One nut fixes a small air cylinder in its bracket, a plate 3 to 6 mm thick with a hole for the cylinder's M22 x 1.5 nose. From the plate's rear face the nose reaches 17.5 mm, with thread from 2.3 mm on, and everything around the axis must stay within a 40 mm width. The cylinder pulls on the nut with 314 N at 10 bar and 471 N at proof, reversing up to 60 times a minute in coolant mist, and customers tighten it with an open spanner; 20,000 a year.

The load is small for an M22 thread, so handling and cost shape this nut more than strength. It is cold formed from C10C steel wire, which wastes little metal at this volume, then pierced, tapped and zinc plated against the mist.

It is 29 mm across flats and 33 mm across its blunted corners, inside the 40 mm width. The bearing face runs from 22.6 to 28.7 mm, so 471 N presses the plate with about 2 MPa.

A thickness of 7 mm gives more than four turns of thread and ends 13 mm along the nose with the thickest plate. Both faces are chamfered and countersunk alike, so it goes on either way round.

The model, in CadQuery:

```python
"""Mounting nut."""

from math import cos, radians, tan
import cadquery as cq

BREAK = 0.3  # small chamfers
BOSS_D = 22
MOUNT_NUT = (29, 7)
NUT_SINK = 0.3
MOUNT_NUT_CORNERS, MOUNT_NUT_BEVEL = 33, 15  # across its blunt corners; degrees


def half_section(*points):
    """The face to revolve about z, from (diameter, z) corners."""
    return cq.Workplane("XZ").polyline([(d / 2, z) for d, z in points]).close()


def nut(thread, flats, height, corners=None, bevel=30):
    """A hexagon nut with its corners chamfered and its bore countersunk."""
    face, corner, mouth = flats - BREAK, corners or flats / cos(radians(30)) + BREAK, thread + 2 * NUT_SINK
    drop = (corner - face) / 2 * tan(radians(bevel))
    turned = half_section(
        (mouth, 0), (face, 0), (corner, drop), (corner, height - drop), (face, height), (mouth, height),
        (thread, height - NUT_SINK), (thread, NUT_SINK),
    ).revolve(360, (0, 0, 0), (0, 1, 0))
    return cq.Workplane("XY").polygon(6, flats / cos(radians(30))).extrude(height).intersect(turned)


result = nut(BOSS_D, *MOUNT_NUT, MOUNT_NUT_CORNERS, MOUNT_NUT_BEVEL)
```
